- Closes the top of a boiler's tubular burner, so that the gas and air mixture leaves only through the slots in the tube's side.
- Tube: stainless steel 304, 46 mm outside, 0.5 mm wall, cut square. The joint must be gas-tight and last through daily heating and cooling.
- The cap runs at about 400 °C. The pressure inside is a few hundred pascals at most.
- The burner stands in the middle of a bore of 104 mm. Above the tube's end there are 37 mm of free height.
- 20,000 a year.

Pressure is almost nothing here, so heat and the weld decide. I take stainless 304, the same as the tube: both grow alike when hot, and the weld isn't strained by two different metals.

A plain flat disc does the job. It is 49 mm across, so it stands 1.5 mm out past the tube all round. That ledge gives a TIG weld a corner to run in, and allows for a disc set down slightly off centre. At 1 mm it is twice as thick as the tube's wall.

A cap with a turned-down rim would centre itself, but needs a drawing tool. The disc is blanked in one stroke, with no fold and no hole.

CAD program (CadQuery, mm):

```python
"""Burner cap."""

import cadquery as cq

SHEET = 1
BURNER_R = 23

r = BURNER_R + 1.5

result = cq.Workplane("XY").circle(r).extrude(SHEET)
```
